Output shaft of a sewing-machine clutch, turning at up to 3450 rpm and stopping with every seam. All positions in mm from the pulley-side face of the first bearing.

- 6202 bearings (15 bore, inner ring 21.4 outside) at 0 to 11 and 44 to 55, with a loose spacer between and a 1 mm shim after.
- Pulley: 15 mm bore, hub from −26 to −4, 5 × 5 × 12 key. An M12 nut, 10.8 thick, and a 2.5 mm lock washer go outside it; the guard's inner face is at −46.
- Clutch plate: 15 mm bore, hub from 56 to 73, same key. An M12 thin nut, 6 thick, and a 2.5 mm washer follow.
- Another shaft's end comes as near as 84.
- Belt pull 300 N at −18.5; torque 2.2 N m; thrust up to 990 N toward the plate.
- Make 30,000 a year.

Bearings, pulley and plate all have a 15 mm bore, so one fixed collar is enough: 20 mm across and 4 mm long, between pulley and bearing. The pulley is clamped against one side of it. Bearings, spacer, shim and plate are clamped against the other by the nut at the far end. The collar stays below the 21.4 mm inner ring.

Belt pull bends the shaft most at the groove beside the first bearing, where 14.4 mm is left: 300 N × 21.5 mm / 293 mm³ = 22 MPa. C45 takes that easily. I turn it from bar, mill two keyways 3 mm deep and grind the seats.

The bearing seat is 15.01 mm for a light press, and the pulley and plate seats are 14.98 mm so that they slide on. Each 15 mm seat ends 1 mm inside its hub, so the nuts clamp the hubs. Both M12 threads have relief grooves. The plate end stops at 82.5, clear of the other shaft.

The model, in CadQuery:

```python
"""Clutch shaft, with z along it toward the plate. The first bearing's pulley-side face is at z = -87."""

import cadquery as cq

B6202 = (15, 35, 11, 21.4)
HUB_D = 15
NUT_D = 12
KEY = 5
KEY_L = 12
KEY_DEEP = 3
TIGHT, SLIP, RELIEF_D, RELIEF_W = 0.01, 0.02, 9.3, 3
FLY_AT = -6
STROKE = 1
CORK_T = 3
DISC_T = 1.5
SLEEVE_AT = -87
SLEEVE_L = 55
SLEEVE_END = SLEEVE_AT + SLEEVE_L
PLATE_AT = SLEEVE_END + 1
PLATE_FACE = FLY_AT - STROKE - CORK_T - DISC_T
NUT_AT = PLATE_FACE - 2.5
PULLEY_AT = -113
PULLEY_L = 22

SPINDLE_STEPS = [(NUT_D, PULLEY_AT - 16, PULLEY_AT + 1), (HUB_D - SLIP, PULLEY_AT + 1, PULLEY_AT + PULLEY_L), (20, PULLEY_AT + PULLEY_L, SLEEVE_AT),
                 (B6202[0] + TIGHT, SLEEVE_AT, SLEEVE_END), (HUB_D - SLIP, SLEEVE_END, NUT_AT - 1), (NUT_D, NUT_AT - 1, NUT_AT + 9.5)]
SPINDLE_RELIEFS = [(RELIEF_D, PULLEY_AT + 1 - RELIEF_W), (HUB_D - 0.6, PULLEY_AT + PULLEY_L - RELIEF_W), (HUB_D - 0.6, SLEEVE_AT), (RELIEF_D, NUT_AT - 1)]
SPINDLE_KEYS = [PULLEY_AT + 10, PLATE_AT + 8]


def shaft_profile(steps):
    """Corners (r, z) from end to end, with a chamfer at each end and shoulder."""
    corners, sizes = [], [0, *(step[0] for step in steps), 0]
    for (d, z0, z1), before, after in zip(steps, sizes, sizes[2:]):
        c0, c1 = (1.2 if d == NUT_D and not other else min(0.5, (d - other) / 2) * (d > other + 0.2) for other in (before, after))
        corners += [(d / 2 - c0, z0), (d / 2, z0 + c0), (d / 2, z1 - c1), (d / 2 - c1, z1)]
    return list(dict.fromkeys((round(r, 3), z) for r, z in corners))


part = (
    cq.Workplane("XZ")
    .polyline([(0, SPINDLE_STEPS[0][1]), *shaft_profile(SPINDLE_STEPS), (0, SPINDLE_STEPS[-1][2])])
    .close()
    .revolve(360, (0, 0), (0, 1))
)

for d, z in SPINDLE_RELIEFS:
    part = part.cut(cq.Workplane("XY", origin=(0, 0, z)).circle(15).circle(d / 2).extrude(RELIEF_W))

keyways = (
    cq.Workplane("YZ", origin=(HUB_D / 2 - KEY_DEEP, 0, 0))
    .pushPoints([(0, z) for z in SPINDLE_KEYS])
    .slot2D(KEY_L, KEY, 90)
    .extrude(KEY)
)

result = part.cut(keyways)
```
